I need the piece that clamps a propeller onto its motor on our quadcopter: four on each aircraft, 80 a year.

The propeller's hub is 32 mm across and 6 thick, carbon fibre, and lies on the motor's hub. Four M3 x 14 socket screws on a 23 mm circle go down through both; the threads in the motor are 7.5 mm deep. A 9.94 mm spigot on the motor comes up through the propeller and stands 2 mm above it. Screw heads must not dig into the laminate.

The blades pull upward, away from the motor, with 50 N, at up to 2.4 N m and 3,300 rpm. It has to run true, since imbalance shakes the arms. Outdoors, rain included.

Running true at 3,300 rpm asks for a round part on a close bore, so I turn the cap from aluminium bar. The bore is 10 mm on the 9.94 mm spigot, and is masked when the rest is anodised, so that the coating doesn't take up the play.

The plate is 31 mm across, just inside the propeller's hub, and 2 mm thick. That spreads four screw heads over the laminate and leaves 14 − 6 − 2 = 6 mm of each screw in the motor's thread. The upward pull is 12.5 N a screw, and the peak torque 2.4 / (4 × 0.0115) = 52 N a screw sideways, both light for M3.

The 3.4 mm holes are drilled in a jig on the 23 mm circle, so they share the bore's centre. A boss 13 mm across rises 1.5 mm round the bore and stays clear of the heads. The outer edge has a 0.5 mm bevel.

The part in build123d (millimetres):

```python
"""Propeller cap."""

import math
from build123d import *

UP = (Align.CENTER, Align.CENTER, Align.MIN)
M3_CLEAR = 3.4
PROP_PCD = 23
PROP_PILOT = 10
PROP_CAP_D = 31
PROP_CAP_T = 2
PROP_CAP_BOSS = (13, 1.5)
PROP_CAP_CHAMFER = 0.5


def on_circle(diameter, angles=(45, 135, 225, 315)):
    return [(diameter / 2 * math.cos(math.radians(a)), diameter / 2 * math.sin(math.radians(a))) for a in angles]


with BuildPart() as cap:
    Cylinder(PROP_CAP_D / 2, PROP_CAP_T, align=UP)
    chamfer(cap.edges().sort_by(Axis.Z)[-1], PROP_CAP_CHAMFER)
    Cylinder(PROP_CAP_BOSS[0] / 2, PROP_CAP_T + PROP_CAP_BOSS[1], align=UP)
    Hole(PROP_PILOT / 2)
    with Locations(*on_circle(PROP_PCD)):
        Hole(M3_CLEAR / 2)

result = cap.part
```
